Where a robot's neck turns in the end of its forearm, a cover must keep fingers and swarf off the turning screw heads. You design the lower half; another piece covers the top. It must come off with the wrist in place.

Positions are in mm behind the wrist centre. The fixed flange's face is at 265, 242 across, with a 200 mm body ahead of it. It has M5 threads on a 222 circle, 12° either side of the lowest point.

The neck's screw heads turn within an 80 mm radius and reach forward to 213. Ahead of them the neck's radius is 62 at 210. Behind them its flange turns at a radius of 84 and reaches forward to 221.

At the lowest point a fixed block, 30 wide and 16 thick, is centred on a radius of 111, from 265 to 220. A 6.4 mm gauge pin runs inward from it at 228. The block's two M5 screw heads reach forward to 215. Coolant spray; 40 a year.

Forty domed covers a year don't justify a mould, so the part is printed in ASA, which suits a wet hall. It stands on its flat rear face. The last 22 mm of the roof hang inward and need support.

The wall runs from a radius of 100.5 to 120 mm, just clear of the body and within the flange's edge. The dome closes in to 66 mm, about 4 mm off the turning neck. Its underside lies some 2 mm ahead of the screw heads.

A notch 31 mm wide gives the fixed block 0.5 mm on each side. It cuts deeper inward as far as 222, so the wall ends about 3 mm ahead of the gauge pin. That end still lies 2 mm behind the block's front and 7 mm behind the front of its screw heads, so the half must slide 10 mm forward before it drops away from the neck.

Two M5 screws go in from the front through 10 mm pockets, with 15 mm of plastic under their heads. The half spans 179.6°, so it can't jam against its partner.

The part in CadQuery (millimetres):

```python
"""Notched ring half. The lower half, which leaves the fixed gauge block free. Its wall ends blunt, just ahead of the gauge's pin.
The origin is the wrist centre; z runs forward, so places behind it are negative, and x points down."""

import math
import cadquery as cq

A4_GAUGE_X = -228
A4_GAUGE_BLOCK = (16, 30, 45)
CLEARANCE = {5: 5.5}
NECK_RING = ((120, -265), (120, -240), (112, -219), (92, -206), (66, -203))
A4_BODY_D = 200
A4_CIRCLE = 222
RING_SCREW_ANGLES = (-12, 12)


def polar(r, degrees):
    return r * math.cos(math.radians(degrees)), r * math.sin(math.radians(degrees))


RING_SCREW_X = -250


def make_neck_ring_half():
    (r, rear), *dome = NECK_RING
    inner = A4_BODY_D / 2 + 0.5
    half = (
        cq.Workplane("XZ")
        .moveTo(*dome[0])
        .spline(dome[1:], tangents=[(0, 1), (-1, 0)], includeCurrent=True)
        .lineTo(dome[-1][0], -210)
        .lineTo(88, -211)
        .lineTo(inner, -236)
        .lineTo(inner, rear)
        .lineTo(r, rear)
        .close()
        .revolve(179.6, (0, 0, 0), (0, 1, 0))
        .rotate((0, 0, 0), (0, 0, 1), -89.8)
    )
    heads = [polar(A4_CIRCLE / 2, a) for a in RING_SCREW_ANGLES]
    seats = cq.Workplane("XY", origin=(0, 0, RING_SCREW_X - 0.02)).pushPoints(heads)
    shanks = seats.circle(CLEARANCE[5] / 2).extrude(-20)
    counterbores = seats.circle(10 / 2).extrude(50.02)
    return half.cut(shanks).cut(counterbores)


rear, (depth, width, _) = NECK_RING[0][1], A4_GAUGE_BLOCK
notch = cq.Workplane("XY", origin=(A4_CIRCLE / 2, 0, rear))

result = (
    make_neck_ring_half()
    .cut(notch.rect(depth + 10, width + 1).extrude(70))
    .cut(notch.rect(depth + 30, width + 1).extrude(A4_GAUGE_X + 6 - rear))
)
```
